Two gears of a robot joint turn one above the other on this fixed pin. Heights count from the housing deck in which it stands. The deck's hole is 2.97 mm wide and 6.6 mm deep. The lower gear, with a 3.03 mm bore, runs from 0.2 to 12.0 mm; at peak torque its teeth press on it with 835 N at 3.8 mm and about 430 N at 9.7 mm. The upper gear, with a 2.53 mm bore, runs from 12.3 to 16.4 mm at about 900 rpm. A cover with a 2.53 mm hole from 16.5 to 19.8 mm is lowered over the free end. The bores are greased. We use 3,000 pins a year.

The heaviest bending is at the deck. The 835 N force alone, with the upper end taken as free, gives 835 × 3.8 = 3,170 N mm, or 1,210 MPa in a 2.99 mm pin; in one direction of turning the second force adds to that, and the cover's support takes some away. So the pin is 100Cr6 hardened to 60 HRC, which also suits the running bores.

It is turned from drawn bar, hardened, and ground on both diameters in one plunge, so they share an axis. The lower 2.99 mm is a 0.02 mm press in the deck and has 0.04 mm of play in the gear. The upper 2.49 mm has the same play in gear and cover.

A 0.5 mm cone joins the two and ends level with the lower gear's top, so the upper gear never meets the thick part. The foot tapers over 0.8 mm to start straight in its hole. The top is rounded by 0.6 mm, so the cover finds it. At 26 mm the pin stops 0.4 mm short of the cover hole's floor.

The part in CadQuery (millimetres):

```python
"""Second pin. Thick in the deck and in the fourth (lower) gear, thinner in the second (upper) gear and the cover.

Z = 0 is 16.8 above the deck, so the deck is at Z = -16.8 and the pin's foot at -23.4.
"""

import cadquery as cq

WHEEL_Z = {1: -0.3, 2: -2, 3: -4.5, 4: -9.2}  # the wheel's underside
WHEEL_WIDTH = {1: 1.2, 2: 1.4, 3: 2.1, 4: 4.2}
COLLAR = 0.2
AXLE_D = {1: 2, 2: 2.5, 3: 2, 4: 3}
PIN_UNDER = 0.01
PIN_TOP, PIN_L = {1: 2.6, 2: 2.6, 3: 2.4}, {1: 6.3, 2: 26, 3: 15.8}  # by pin number; this pin is 2
PIN_EDGE = 0.2
PIN_DOME = 0.6
PIN_TAPER, PIN_CONE = 0.8, 0.5  # lengths of the second pin's lead-in and of its step
GEAR_TOP = {n: WHEEL_Z[n] + WHEEL_WIDTH[n] + COLLAR for n in WHEEL_Z}
PIN_END = {pin: PIN_TOP[pin] - PIN_L[pin] for pin in PIN_L}

thick, thin, end, top = (AXLE_D[4] - PIN_UNDER) / 2, (AXLE_D[2] - PIN_UNDER) / 2, PIN_END[2], PIN_TOP[2]
pin = (
    cq.Workplane("XZ")
    .polyline([
        (0, end),
        (thick - PIN_EDGE, end),
        (thick, end + PIN_TAPER),
        (thick, GEAR_TOP[4] - PIN_CONE),
        (thin, GEAR_TOP[4]),
        (thin, top),
        (0, top),
    ])
    .close()
    .revolve(360, (0, 0, 0), (0, 1, 0))
    .faces(">Z")
    .edges()
    .fillet(PIN_DOME)
)

result = pin
```
